An open toothed belt pulls a linear slide. Design the piece that joins both belt ends to the slide. Datum: the belt drive's centreline at the channel floor, midway along the slide; x across, y along, z up.

- Belt: HTD 3M, 15 mm wide, centred at z = 9.7. Its pitch line lies at x = −9.55 with the teeth toward +x; the web is 1.18 mm thick.
- The slide's flat underside is at z = 18, with holes for M3 screws at (−13.8, ±13) and (−4, ±13). The screws reach 5.2 mm below it.
- Rail carriages begin at y = ±18.4 wherever x is below −12. A rail's seat begins at x = −19.5, and the returning belt's teeth at x = 8. The slide also passes screw heads on the channel floor, 2.2 mm high, which reach from x = 1.2 to 8.8.
- An inductive switch in the floor, its face at z = 0 and x = −8, must sense this piece within 2 mm.
- One belt end may pull 285 N.
- The belt must go in before the slide is fitted.
- 900 a year are needed.

The belt has to go in from above, so the clamp is a block with an open slit that the slide then closes. I mill it from 6061, which the inductive switch can sense. It is 36 mm long, to fit between the carriages, and its underside at z = 0.6 leaves a small gap to the switch.

The slit is 1.3 mm wide for a 1.18 mm web. Twelve holes of 2.3 mm at 3 mm pitch along one side form the tooth seats, so a drill and a saw do the work of a profile cutter.

Each end has six teeth in it: 285 / 6 = 48 N a tooth, or about 3 MPa on a flank 15 mm wide and 1.15 mm high. The slit's floor is 0.1 mm below the belt's edge. Four blind M3 threads, two on each side of the slit, pull the block up against the slide.

CAD program (build123d, mm):

```python
"""Belt clamp."""

import math
from build123d import *

PITCH = {2: 0.4, 3: 0.5, 4: 0.7, 5: 0.8, 6: 1, 8: 1.25}
WAYS = {"+x": (0, 90, 0), "-x": (0, -90, 0), "+y": (-90, 0, 0), "-y": (90, 0, 0), "+z": (0, 0, 0), "-z": (180, 0, 0)}
CUT = Mode.SUBTRACT


def both(half):
    return (-half, half)


def grid(us, vs):
    return [(u, v) for u in us for v in vs]


def row(count, pitch, middle=0):
    return [middle + (k - (count - 1) / 2) * pitch for k in range(count)]


def seats(way, level, points):
    """Places on a face that looks along way and lies at level; a point gives the other two coordinates, in the order x, y, z."""
    k = "xyz".index(way[1])
    return [Location((*p[:k], level, *p[k:]), WAYS[way]) for p in points]


def sunk(places, depth):
    return [place * Pos(0, 0, -depth) for place in places]


BELT_PITCH, BELT_W, BELT_Z, PULLEY_TEETH = 3, 15, 9.7, 20  # HTD 3M
BELT_BACK = 0.8
BELT_LAND = 0.38
PULLEY_R = PULLEY_TEETH * BELT_PITCH / (2 * math.pi)
RAIL_15 = dict(w=15, h=10, waist=12.6, pitch=40, hole=3.5, head=6, sink=4.5, top=16, gap=4, wide=32, long=42.1, steel=26.7, along=20, across=25, m=3, deep=4)
PAD_H = 2
SADDLE_Z = PAD_H + RAIL_15["top"]
CLAMP_L = 36
CLAMP_X = (-17, 0.75)
CLAMP_Z = 0.6
CLAMP_SCREWS = grid((-13.8, -4), both(13))
BELT_SLIT = (-PULLEY_R - BELT_BACK - 0.06, -PULLEY_R + BELT_LAND + 0.06)


def block(xs, ys, zs, mode=Mode.ADD):
    with Locations((sum(xs) / 2, sum(ys) / 2, sum(zs) / 2)):
        Box(abs(xs[1] - xs[0]), abs(ys[1] - ys[0]), abs(zs[1] - zs[0]), mode=mode)


def drill(places, d, depth):
    with Locations(*places):
        Cylinder(d / 2, depth, align=(Align.CENTER, Align.CENTER, Align.MAX), mode=CUT)


def cone(places, d, angle):
    with Locations(*places):
        Cone(0, d / 2, d / 2 / math.tan(math.radians(angle / 2)), align=(Align.CENTER, Align.CENTER, Align.MAX), mode=CUT)


def blind_tap(places, m, depth, spare=3):
    """A thread whose core hole goes some pitches deeper."""
    core, bottom = m - PITCH[m], depth + spare * PITCH[m]
    drill(places, m, depth)
    drill(places, core, bottom)
    cone(sunk(places, bottom), core, 140)


floor = BELT_Z - BELT_W / 2 - 0.1
with BuildPart() as clamp:
    block(CLAMP_X, both(CLAMP_L / 2), (CLAMP_Z, SADDLE_Z))
    top = seats("+z", SADDLE_Z, grid([-PULLEY_R + BELT_LAND + 0.15], row(12, BELT_PITCH)))
    drill(top, 2.3, SADDLE_Z - floor)
    block(BELT_SLIT, both(CLAMP_L), (floor, SADDLE_Z), CUT)
    blind_tap(seats("+z", SADDLE_Z, CLAMP_SCREWS), 3, 6.5)

result = clamp.part
```
